A guard rail of 2 mm sheet runs above the outer edge of a feeder's discharge lane. Near its start it needs a support from the bowl, across the lane.

Take heights from the lane's floor. The rail's inner face is the datum sideways. It is held by one M4 x 6 screw from outside, 17 mm up, which goes in with medium thread locker. The bowl's stainless band, of 193.5 mm outside radius, stands about 35 mm inward from that face. Seen from above, its axis lies about 21 mm upstream of the line that runs square to the rail through the screw, and the lane's floor falls by 2° toward its exit. Parts up to 9 mm high travel between, so the first 10 mm above the floor must stay free everywhere.

The support carries half of the 0.1 kg rail. Bowl and rail shake together at 120 Hz, along the lane, with up to 46 g. It is wiped with water. One a machine, 60 a year.

The short way to the rail is over the parts, so the brace is a bent arm: out from the band above the lane, then down along the rail's inner face.

The down-turned leg ends 11 mm above the floor, which clears the tallest part by 2. The knee is 29 mm up, and from there the arm rises by 11° toward the band.

Half the rail at 46 g pulls with 23 N. On a 35 mm arm that is 0.8 N m, and a strip 12 mm wide and 4 thick, bent edgewise, takes it with about 8 N/mm². The 4 mm are there for the thread: the screw has just 4 mm left after the rail, so the leg is tapped M4 and needs no nut in the lane.

It is laser cut from 304, folded once, then drilled and tapped, and tumbled. The hole has to wait for the fold: its edge is only 3.4 mm from the bend, which would pull it out of round. The root follows the band's curve, with a small gap for the weld.

CAD program (CadQuery, mm):

```python
"""Rail brace. Reaches over the discharge from the band and carries the top rail."""

from math import cos, radians, sin, tan
import cadquery as cq

SEAM = 0.1
SLANT_SEAM = 0.4
BOWL_R, BAND_T = 190.5, 3
BAND_R = BOWL_R + BAND_T
EXIT_CENTRE = (15, -15)
EXIT_Z = 75
EXIT_FALL = 2
EXIT_R = 223
RAIL_SCREW_AT = 238
RAIL_SCREW_Z = 17
BRACE_W, BRACE_T, BRACE_KNEE, BRACE_RISE = 12, 4, 29, 11

EXIT = cq.Location((*EXIT_CENTRE, EXIT_Z), (0, 1, 0), EXIT_FALL)
BRACE = (
    EXIT
    * cq.Location((0, 0, 0), (0, 0, 1), RAIL_SCREW_AT)
    * cq.Location((EXIT_R - SEAM, 0, 0))
)


def clear_of_band(place, middle, normal, gap=SEAM):
    """The band's outline on a slanted flange's mid-plane, as a cutter square to the sheet."""
    band = cq.Plane(place.inverse)
    slant = band.zDir.dot(normal)
    centre = band.origin + band.zDir * ((middle - band.origin).dot(normal) / slant)
    plane = cq.Plane(origin=centre, xDir=band.zDir - normal * slant, normal=normal)
    r = BAND_R + gap
    return cq.Workplane(plane).ellipse(r / slant, r).extrude(BRACE_T, both=True)


rise = radians(BRACE_RISE)
end_z = BRACE_KNEE + 45 * tan(rise)
inner_knee_z = BRACE_KNEE - BRACE_T * cos(rise) / (1 + sin(rise))
flange_normal = cq.Vector(sin(rise), 0, cos(rise))
flange_middle = cq.Vector(0, 0, BRACE_KNEE) - flange_normal * (BRACE_T / 2)

# sheet bent to an inside radius of one thickness
brace = (
    cq.Workplane("XZ", origin=(0, BRACE_W / 2, 0))
    .polyline([
        (0, RAIL_SCREW_Z - 6),
        (0, BRACE_KNEE),
        (-45, end_z),
        (-45 - BRACE_T * sin(rise), end_z - BRACE_T * cos(rise)),
        (-BRACE_T, inner_knee_z),
        (-BRACE_T, RAIL_SCREW_Z - 6),
    ])
    .close()
    .extrude(BRACE_W)
    .edges("|Y")
    .edges(cq.selectors.NearestToPointSelector((0, 0, BRACE_KNEE)))
    .fillet(2 * BRACE_T)
    .edges("|Y")
    .edges(cq.selectors.NearestToPointSelector((-BRACE_T, 0, inner_knee_z)))
    .fillet(BRACE_T)
)

screw_hole = cq.Workplane("YZ", origin=(0, 0, RAIL_SCREW_Z)).circle(4 / 2).extrude(-BRACE_T)

result = (
    brace
    .cut(clear_of_band(BRACE, flange_middle, flange_normal, SLANT_SEAM))
    .cut(screw_hole)
)
```
